When a robot's arm swings forward, the loop of its cable chain sinks toward the shoulder motor. It needs something smooth to lie on.

- The chain is 48 mm wide, must not be bent tighter than 63 mm radius, and weighs on the support with about 50 N.
- Its end bracket is held to the pedestal's upright rear wall by two M5 screws, 20 mm apart on a level line. Take them as datum; the support may share them.
- The motor is 155 mm square. Its axis lies 180 mm above the screws and 183 mm in from the wall's plane.
- The chain has to stay at least 50 mm above the motor.
- The wall's rim slopes: across the chain's width it ends from about 60 to about 190 mm above the screws. Above the rim the support stands free.
- A dozen a year, in a damp hall.

One strip can be both foot and saddle: S235, laser-cut 56 mm wide and 4 mm thick, with its upper end rolled. That leaves 4 mm beside the chain on each side.

The flat part rises 200 mm above the screws. From there the strip curls in over the motor at an inner radius of 150 mm, through 115°. That is well over twice the chain's limit, and the end points down, so the chain meets no edge. The motor's top is 258 mm above the screws. The saddle's underside is 350 mm up at its crest and 336 mm at the tip, so 78 mm is the least gap under it. The motor reaches 47 mm farther in than the tip. A chain that runs on at the tip's slope, 25° down, passes that edge at about 60 mm while the strip is unbent. With the chain's 50 N at its tip the strip sags by up to about 10 mm, which leaves about 50 mm: just what is asked, with nothing to spare. A slack chain can droop more steeply past the tip, so look at it with the arm fully forward. If it comes closer to the motor, the flat part must be longer.

The tip stands 213 mm in from the wall. The chain's 50 N there gives 10.7 N m, or about 71 MPa in the strip, which mild steel takes easily. Two 5.5 mm holes, 15 mm from the lower end, share the bracket's screws. Cut edges are broken by 0.3 mm to spare the chain. The saddle is painted black against the damp.

The part in build123d (millimetres):

```python
"""Chain saddle. It lies on the pedestal's rear wall, under the chain's foot; y points down."""

from typing import NamedTuple
from build123d import *

CLEAR = {3: 3.4, 4: 4.5, 5: 5.5, 6: 6.6, 8: 9, 10: 11, 12: 13.5, 16: 17.5}
DRILL_POINT = 0.3  # its length, in diameters
EDGE_BREAK = 0.3  # of the cut edges that a hand meets; on laser-cut and sawn pieces too long for the tumbler they are brushed so by hand
UP = (0, 0, 1)
RIGHT = (1, 0, 0)
CHAIN_SCREWS = 60
CHAIN_TAB = 30
CARRIER_FOOT_Z = 310
RAMP_W, RAMP_T, RAMP_Z, RAMP_R, RAMP_ANGLE = 56, 4, 510, 150, 115  # the saddle


def at(point, z=UP, x=None):
    """A place whose z points the given way."""
    return Plane(origin=point, x_dir=x or (UP if abs(Vector(z).X) > 0.9 else RIGHT), z_dir=z).location


def grid(xs, ys, z, way=UP):
    return [at((x, y, z), way) for x in xs for y in ys]


def both(pitch):
    return -pitch / 2, pitch / 2


class Holes(NamedTuple):
    """Like holes; each place lies in the mouth with z pointing out."""
    places: list
    d: float
    depth: float
    thread: float = 0
    thread_depth: float = 0
    head: float = 0
    sink: float = 0
    cone: float = 0
    reamed: bool = False
    through: bool = False

    @property
    def head_depth(self):
        return self.sink - DRILL_POINT * (self.head - self.cone) * bool(self.cone)


def drilled(places, d, depth, through=True):
    return Holes(places, d, depth, through=through)


def drill(*groups):
    """Cuts groups of holes in the piece that is being built."""
    cutters = []
    for g in groups:
        mouth = [(g.head / 2, 0), (g.head / 2, -g.head_depth)] * bool(g.head) + [(g.cone / 2, -g.sink)] * bool(g.cone)
        mouth += [(g.thread / 2, 0), (g.thread / 2, -g.thread_depth)] * bool(g.thread)
        start = -g.sink - g.thread_depth - (g.cone - g.d) / 2 * bool(g.cone)
        shank = [(g.d / 2, start), (g.d / 2, -g.depth)] * (start > -g.depth)
        cutter = Solid.revolve(Face(Wire.make_polygon([(r, 0, z) for r, z in [(0, 0), *mouth, *shank, (0, -g.depth)]])), 360, Axis.Z)
        cutters += [cutter.moved(p) for p in g.places]
    add(cutters, mode=Mode.SUBTRACT)


def break_cut_edges(sheet, thickness):
    """Chamfers the cut edges of a bent sheet, whose cut faces are those no wider than it is thick."""
    cut = [e for f in sheet.faces() if 2 * f.area < thickness * f.outer_wire().length for e in f.edges()]
    chamfer([e for e in sheet.edges() if cut.count(e) == 1], EDGE_BREAK)


RAMP_HOLES = drilled(grid(both(CHAIN_SCREWS / 3), [0], RAMP_T), CLEAR[5], RAMP_T)

rise = RAMP_Z - CARRIER_FOOT_Z
with BuildPart() as saddle:
    with Locations((0, -rise)):
        Box(RAMP_W, rise + CHAIN_TAB / 2, RAMP_T, align=(Align.CENTER, Align.MIN, Align.MIN))
    revolve(saddle.faces().sort_by(Axis.Y)[0], Axis((0, -rise, -RAMP_R), RIGHT), RAMP_ANGLE)
    break_cut_edges(saddle, RAMP_T)
    drill(RAMP_HOLES)

result = saddle.part
```
